- Job: the inner upright of a studio cabinet, between an open equipment bay and a closed compartment.
- Datum: mid-height and mid-depth. Front and rear finish at -285 and +285 mm.
- Floor and top are 607 mm apart. Each has clamping pins at depths 0 and ±224, whose heads are gripped 24 mm into this part, and 8 mm dowels at ±192 that need 19 mm.
- Bay side: two 25 mm rails butt on at depth 265.5, heights ±228.5. Each has pins 48 mm above and below its middle (16 mm deep) and a dowel at its middle (12 mm deep).
- Compartment side: a 6 mm back panel, reaching 15.5 mm past this face, is screwed on from behind at heights 0, ±128 and ±256. A shelf hangs on 5 mm pins at depths -248 and 200, adjustable in 32 mm steps.
- Loads: 370 N pull on a rail pin, 150 N on the shelf.
- The bay face is seen. 2,000 a year.

This board is worked from both faces, so the task is to keep the holes apart. It is 25 mm plywood with black melamine, routed to 568 × 607 mm to leave room for 1 mm edge band.

The cam bores go in the compartment face, 15 mm across and 17.5 mm deep. That leaves 7.5 mm of wood, and the bay face stays free of them. Each end has five 8 mm holes, 19 mm deep, for pins and dowels.

The back sits in a rebate 6 mm deep from the rear and 16 mm wide, which leaves a 9 mm lip. The rails' dowel holes come 12 mm in from the other face, deeper than that lip, but end 8.5 mm ahead of the rebate.

Two rows of seven 5 mm holes, 10 mm deep, take the shelf pins. The back's screws have 2 mm pilots, 20 mm deep. The ends and the rebate are bored in a jig.

The model, in CadQuery:

```python
"""Divider, lying on its bay face: x runs to the rear, y up the cabinet, and z = 0 is the compartment face."""

import cadquery as cq

BOARD = 25
BAY_H = 607
DEPTH = 570
BAND = 1
RAIL_H = 150
PANEL_PLAY = 0.5  # round the back and along the rails
SYSTEM = 32
CAM_PLACES, CAM_SET = (-7 * SYSTEM, 0, 7 * SYSTEM), 24
RAIL_CAM_PLACES = (-1.5 * SYSTEM, 1.5 * SYSTEM)
DOWEL_PLACES, RAIL_DOWEL_PLACES = (-6 * SYSTEM, 6 * SYSTEM), (0,)
CAM_BORE = 15
CAM_DEPTH = 17.5
PIN_PILOT = 5
PIN_DEPTH = 16
DOWEL_D = 8
FACE_DEPTH, EDGE_DEPTH = 12, 19  # blind holes in faces and in edges
BACK_T, REBATE = 6, 16
BACK_PILOT = 2
BACK_PILOT_DEPTH = 20
BACK_SCREW_SET, BACK_SCREW_RISES = 9, [n * 4 * SYSTEM for n in range(-2, 3)]
SHELF_Y = -24
SHELF_HOLES = 7
PEG_D = 5
PEG_L = 20
PEG_SPAN = 14 * SYSTEM
CUT_D = DEPTH - 2 * BAND
RAIL_CUT_H = RAIL_H - BAND
REBATE_Y = CUT_D / 2 - BACK_T
RAIL_Y, RAIL_RISE = REBATE_Y - BOARD / 2, (BAY_H - RAIL_CUT_H) / 2 - PANEL_PLAY


def bore_for_rails(wall, z):
    face = cq.Workplane("XY", origin=(0, 0, z))
    for rise in (-RAIL_RISE, RAIL_RISE):
        pins = [(RAIL_Y, rise + y) for y in RAIL_CAM_PLACES]
        dowels = [(RAIL_Y, rise + y) for y in RAIL_DOWEL_PLACES]
        wall = wall.cut(face.pushPoints(pins).circle(PIN_PILOT / 2).extrude(PIN_DEPTH))
        wall = wall.cut(face.pushPoints(dowels).circle(DOWEL_D / 2).extrude(FACE_DEPTH))
    return wall


def cam_board(width, length, cams, dowels):
    """A board below z = 0 with cam bores in its face and pin and dowel holes in both ends."""
    board = cq.Workplane("XY").rect(width, length).extrude(-BOARD)
    for end in (-1, 1):
        cam_bores = (
            cq.Workplane("XY")
            .pushPoints([(x, end * (length / 2 - CAM_SET)) for x in cams])
            .circle(CAM_BORE / 2)
            .extrude(-CAM_DEPTH)
        )
        end_holes = (
            cq.Workplane("XZ", origin=(0, end * length / 2, 0))
            .pushPoints([(x, -BOARD / 2) for x in cams + dowels])
            .circle(DOWEL_D / 2)
            .extrude(end * EDGE_DEPTH)
        )
        board = board.cut(cam_bores).cut(end_holes)
    return board


def compartment_wall():
    """An upright with the rebate and pilots for the back, and two rows of shelf pin holes."""
    rebate = (
        cq.Workplane("XY")
        .center(REBATE_Y + BACK_T / 2, 0)
        .rect(BACK_T, BAY_H)
        .extrude(-REBATE)
    )
    pilots = (
        cq.Workplane("YZ", origin=(REBATE_Y, 0, 0))
        .pushPoints([(y, -BACK_SCREW_SET) for y in BACK_SCREW_RISES])
        .circle(BACK_PILOT / 2)
        .extrude(-BACK_PILOT_DEPTH)
    )
    peg_holes = (
        cq.Workplane("XY")
        .center(SHELF_Y, 0)
        .rarray(PEG_SPAN, SYSTEM, 2, SHELF_HOLES)
        .circle(PEG_D / 2)
        .extrude(-PEG_L / 2)
    )
    wall = cam_board(CUT_D, BAY_H, CAM_PLACES, DOWEL_PLACES)
    return wall.cut(rebate).cut(pilots).cut(peg_holes)


result = bore_for_rails(compartment_wall(), -BOARD)
```
